A bought cable socket with an M18 x 1 thread has to be anchored in a gauge head, and its shell earthed, without loading the plastic housing. The part that does this stands on two steel spacers, 6.5 mm across, on a 16 mm circle; their tops are the datum.

Two M4 socket screws with lock washers hold it down through the spacers. Heads are 7 mm wide and 4 mm high, washers 1.2 mm thick. A plastic tube of 8.5 mm comes up through the middle to +8.4. The housing round it has a 25.5 mm bore. At +17.3 lies a 1.2 mm cover washer and on it the socket's collar. The socket's threaded end reaches down to +9.5.

The bond must stay good after bakes at 250 °C. It works in air, and 500 are needed a year.

Socket thread and screws compete for the same room. The screw heads reach 11.5 mm from the axis, but the thread's radius is only 9 mm. So the bush is turned and tapped first, and then two flutes 7.4 mm wide are milled down through the thread for the heads. The outside is 25.2 mm, which leaves a closed wall of 0.9 mm behind each flute and 0.15 mm of play in the housing.

The floor is 2.5 mm thick. Washer and head end at 2.5 + 1.2 + 4 = 7.7 mm, so 1.8 mm stays free below the socket. A 9 mm eye clears the plastic tube.

The thread runs 11.5 mm down from the top, deeper than the socket reaches, so the collar always clamps first. The total height is 17.3 mm.

All the clamping goes through metal, which keeps the earth bond. Stainless 303 machines freely, and that helps with a fine thread that is then cut by the flutes.

The part in build123d (millimetres):

```python
"""Threaded bush. Takes the socket. The screws' heads go down two flutes in its thread; the wall stays closed behind them."""

from build123d import *

EDGE = 0.3  # edge break
M4_POCKET = 7.4
COLLAR_BORE = 9
BODY_H = 21
BAKE_GAP, FLOOR_GAP = 0.4, 0.1  # under cover washer and bush, for the plastic's growth at 250 C
BODY_FLOOR = 4
BODY_SCREW_CIRCLE = 16
SPACER_BORE = 4.2
SPACER_L = BODY_FLOOR + FLOOR_GAP
BUSH_H = BODY_H + BAKE_GAP - SPACER_L
BUSH_D, BUSH_FLOOR, BUSH_TAP_DEPTH = 25.2, 2.5, 11.5
THREAD_D = 18
THREAD_PITCH = 1
BODY_SCREW_PLACES = PolarLocations(BODY_SCREW_CIRCLE / 2, 2).locations


def half_section(*corners):
    """The sketch of a turned piece, from its corners: (diameter, z) or (diameter, z, chamfer)."""
    with BuildSketch(Plane.XZ) as sketch:
        Polygon(*[(d / 2, z) for d, z, *_ in corners], align=None)
        for d, z, size in (corner for corner in corners if len(corner) == 3):
            chamfer(sketch.vertices().sort_by_distance((d / 2, z))[0], size)
    return sketch.sketch


def at_height(z, places):
    return [Pos(0, 0, z) * place for place in places]


core, tap_z = THREAD_D - THREAD_PITCH, BUSH_H - BUSH_TAP_DEPTH
with BuildPart() as bush:
    revolve(half_section(
        (COLLAR_BORE, 0), (BUSH_D, 0, EDGE), (BUSH_D, BUSH_H, EDGE / 2), (THREAD_D, BUSH_H, EDGE / 2), (THREAD_D, tap_z),
        (core, tap_z), (core, BUSH_FLOOR), (COLLAR_BORE, BUSH_FLOOR)), Axis.Z)
    with Locations(at_height(BUSH_H, BODY_SCREW_PLACES)):
        CounterBoreHole(SPACER_BORE / 2, M4_POCKET / 2, BUSH_H - BUSH_FLOOR)

result = bush.part
```
